To carry water vapour out of a vacuum pump, this fitting lets in room air, at most 10 l/min, and it must seal against full vacuum when its cap is on. It screws into an aluminium boss: from the milled seat, 14.5 mm across and up to 2.2 mm below the cast surface round it, a bore of 11 mm diameter goes 2 mm deep for an O-ring of 8.5 × 1.5 mm, and an M10 × 1 thread follows to 13.5 mm, its bottom open to the air drilling. On the outer end goes a removable cap with an M8 × 1 thread 9.5 mm deep and a face O-ring that needs a flat seat at least 11.5 mm across; 1,500 fittings a year will meet damp air indoors.

Damp air and a removable cap point to stainless steel, and 303 machines easily. The nipple is turned from 14 mm hexagon bar, so its spanner flats need no milling.

- **Orifice:** a 1 mm hole, 4 mm long, meters the air. Choked flow equals room air at 200 m/s, so it passes at most 0.785 mm² × 200 m/s = 0.157 l/s, or 9.4 l/min. A 3 mm bore leads on from it.
- **Lower stud:** M10 × 1 and 12 mm long, it stops 1.5 mm before the thread ends. Its 2 mm relief, 8.67 mm in diameter, holds the O-ring, which is squeezed from 1.5 to 1.17 mm, or 22%.
- **Neck:** 13.5 mm in diameter and 3 mm high, it enters the milled recess and keeps the hexagon clear of the cast surface.
- **Upper end:** the hexagon's flat top seals the cap's O-ring. The M8 × 1 stud is 8 mm long, so the cap seats before the stud bottoms.

CAD program (CadQuery, mm):

```python
"""Flush nipple."""

import math
import cadquery as cq

FLUSH_HEX = 14
NIPPLE_HEX = (3, 9)
NIPPLE_NECK_D = 13.5
NIPPLE_STUD = 12
CAP_THREAD = 8
CAP_STUD = 8
FLUSH_TAP_D = 10
AIR_WAY = (3, 25)  # diameter, depth
ORIFICE = (1, 5)


def stud(d, pitch, length):
    """A thread below z = 0, from its chamfered tip to the relief in which its O-ring lies."""
    r, root = d / 2, d / 2 - 2 * pitch / 3
    return [(root, -length), (r, r - root - length), (r, -2 * pitch), (root, -2 * pitch), (root, 0)]


neck, top = NIPPLE_HEX
profile = [
    (0, -NIPPLE_STUD),
    *stud(FLUSH_TAP_D, 1, NIPPLE_STUD),
    (NIPPLE_NECK_D / 2, 0),
    (NIPPLE_NECK_D / 2, top),
    *[(r, top - z) for r, z in reversed(stud(CAP_THREAD, 1, CAP_STUD))],
    (0, top + CAP_STUD),
]
body = cq.Workplane("XZ").polyline(profile).close().revolve(360, (0, 0), (0, 1))

hexagon = (
    cq.Workplane("XY")
    .workplane(offset=neck)
    .polygon(6, 2 * FLUSH_HEX / math.sqrt(3))
    .extrude(top - neck)
)

# air way from below, orifice from above
air_way = (
    cq.Workplane("XY")
    .workplane(offset=-NIPPLE_STUD)
    .circle(AIR_WAY[0] / 2)
    .extrude(AIR_WAY[1])
)
orifice = (
    cq.Workplane("XY")
    .workplane(offset=top + CAP_STUD)
    .circle(ORIFICE[0] / 2)
    .extrude(-ORIFICE[1])
)

result = body.union(hexagon).cut(air_way).cut(orifice)
```
